We need 160,000 small wheel axles a year for a pool cleaner, four in each.

Each one goes through a plastic fork and a free-running plastic wheel. Measure everything from the outer face of the near cheek:
- near cheek: 2.7 mm thick, hole 4.1 mm;
- gap for the wheel: 17.1 mm, wheel hub bored 4.24 mm at its narrowest;
- far cheek: 2.7 mm thick, hole 3.9 mm, outer face at 22.5 mm.

The axle is pushed in from the near side by hand press, must stop at the right depth and must stay there for the life of the product without any further piece. It stands still while the wheel turns, at about 100 rpm.

Worst load: 70 N at mid-span, when the cleaner is lifted out full of water and put down on one wheel. It lives in chlorinated water with fine sand.

At 160,000 a year a headed pin wastes almost no metal, where turning would cut the shank down from head size. Stainless 316 withstands the chlorinated water.

The shank is 4 mm. That leaves the wheel at least 0.24 mm of play, passes the near hole freely and is 0.1 mm larger than the far one, which therefore grips it. At 70 N the bending moment is 70 × 17.1 / 4 = 299 N·mm, or 48 MPa in a 4 mm pin, so strength doesn't set the size.

The head is 8.4 mm across and 2.3 mm high. It stops the pin against the near cheek and gives the press a face to push on. It takes about 7.4 mm of wire, gathered in two blows. Its edges slope, so that nothing catches on it.

The shank is 23.1 mm long: it passes right through the far cheek and stands out by 0.6 mm. A 0.7 mm long taper on the tip finds the smaller hole.

The part in FreeCAD (millimetres):

```python
"""Axle."""

import FreeCAD as App
import Part
from FreeCAD import Vector

AXLE_D = 4
FORK_GAP = 17
CHEEK_T = 2.8


def turned(profile):
    """A solid of revolution from (radius, height) points."""
    points = [Vector(r, 0, z) for r, z in profile]
    face = Part.Face(Part.makePolygon(points + points[:1]))
    return face.revolve(Vector(0, 0, 0), Vector(0, 0, 1), 360)


AXLE_L = FORK_GAP + 2 * CHEEK_T + 0.5
AXLE_PROFILE = [(0, -AXLE_L), (AXLE_D / 2 - 0.4, -AXLE_L), (AXLE_D / 2, 0.7 - AXLE_L), (AXLE_D / 2, 0), (4.2, 0), (4.2, 0.7), (3.6, 1.5), (2, 2.1), (0, 2.3)]

axle = turned(AXLE_PROFILE)

result = axle
Part.show(result)
```
